- Needed: 50,000 a year, one in each servo.
- It makes a position sensor's shaft turn with the output gear, with no play between them, through 95° each way. Only the sensor's own drag loads it.
- Datum: the flat face under the steel gear, on the common axis. The gear can have a pocket cut upward from that face, anywhere within a 5.5 mm circle and up to 2.6 mm deep. Outside that circle the face runs on a bronze bush, so the part must not stand out below it.
- Sensor shaft: 2.5 mm round with two flats 1.47 mm apart. It enters from below, and its tip ends 2.1 mm above the datum. The flats run from 0.5 mm below the datum to the tip.
- The shaft is pushed in blind, after the gear case is shut.
- Greasy surroundings, some dust.

No play means the part has to grip both neighbours, so it should be slightly elastic. Acetal is, and it moulds cleanly at this size.

The outside is a round-ended block, 5.2 x 3.4 mm and 2.2 mm thick, pressed into a slot 0.06 mm smaller. Its long shape carries the turning without a key. The hole is moulded 1.42 mm wide, 0.05 mm less than the flats, and the press into the slot closes it by about 0.06 mm more, so it pinches the flats by about 0.11 mm. The other way it is 2.7 mm long, 0.2 mm more than the shaft, so only the flats are gripped. About 1 mm of wall beside each flat is then squeezed between gear and shaft by 0.055 mm, or 5.6%. At that, acetal presses with some 80 MPa; on 3 mm² of each flat, with a friction of 0.2, pushing the shaft in takes about 100 N. If the sensor is not rated for such a push, the hole must be moulded 1.48 mm wide, which still leaves a pinch of about 0.05 mm in the slot. The walls are then squeezed by 2.6%, acetal presses with some 50 MPa, and the push falls to about 60 N, which the sensor must bear.

Since the shaft arrives blind, the hole opens into a 45° funnel, 0.3 mm deep. There is one at each end, so the block can be fitted either way up. One round end is cut flat at 2.1 mm from the axis, which leaves room in the slot for the gate's scar.

The model, in FreeCAD:

```python
"""Sensor coupler."""

import math
import FreeCAD as App
import Part
from FreeCAD import Vector

INSIDE_R = 0.4
LEAD_IN = 0.3
COUPLER_L = 5.2
COUPLER_W = 3.4
COUPLER_H = 2.2
COUPLER_FLAT_X = 2.1  # leaves room for its gate's scar
COUPLER_PINCH, COUPLER_ROOM = 0.05, 0.2  # its hole is so much narrower than the sensor shaft's flats, and wider than its round
POT_SHAFT_D = 2.5
POT_FLATS = 1.47


def coupler_hole(body):
    """Pinches the sensor shaft's flats; it has a funnel at both ends, so the coupler goes in either way up."""
    length = POT_SHAFT_D + COUPLER_ROOM
    width = POT_FLATS - COUPLER_PINCH
    hole = Part.makeBox(length, width, COUPLER_H, Vector(-length / 2, -width / 2, 0))
    corners = [e for e in hole.Edges if e.BoundBox.ZLength > COUPLER_H / 2]
    hole = hole.makeFillet(INSIDE_R, corners)
    body = body.cut(hole)
    rims = [
        e for e in body.Edges
        if e.BoundBox.ZLength < 0.01
        and abs(e.CenterOfMass.x) < length / 2 + 0.01
        and abs(e.CenterOfMass.y) < width / 2 + 0.01
    ]
    return body.makeChamfer(LEAD_IN, rims)


r = COUPLER_W / 2
cx = COUPLER_L / 2 - r
flat_angle = math.acos((COUPLER_FLAT_X - cx) / r)
flat_y = r * math.sin(flat_angle)
mid_angle = (flat_angle + math.pi / 2) / 2
mid_x, mid_y = cx + r * math.cos(mid_angle), r * math.sin(mid_angle)

outline = Part.Wire([
    Part.LineSegment(Vector(-cx, -r, 0), Vector(cx, -r, 0)).toShape(),
    Part.Arc(Vector(cx, -r, 0), Vector(mid_x, -mid_y, 0), Vector(COUPLER_FLAT_X, -flat_y, 0)).toShape(),
    Part.LineSegment(Vector(COUPLER_FLAT_X, -flat_y, 0), Vector(COUPLER_FLAT_X, flat_y, 0)).toShape(),
    Part.Arc(Vector(COUPLER_FLAT_X, flat_y, 0), Vector(mid_x, mid_y, 0), Vector(cx, r, 0)).toShape(),
    Part.LineSegment(Vector(cx, r, 0), Vector(-cx, r, 0)).toShape(),
    Part.Arc(Vector(-cx, r, 0), Vector(-cx - r, 0, 0), Vector(-cx, -r, 0)).toShape(),
])
coupler = Part.Face(outline).extrude(Vector(0, 0, COUPLER_H))

result = coupler_hole(coupler)
Part.show(result)
```
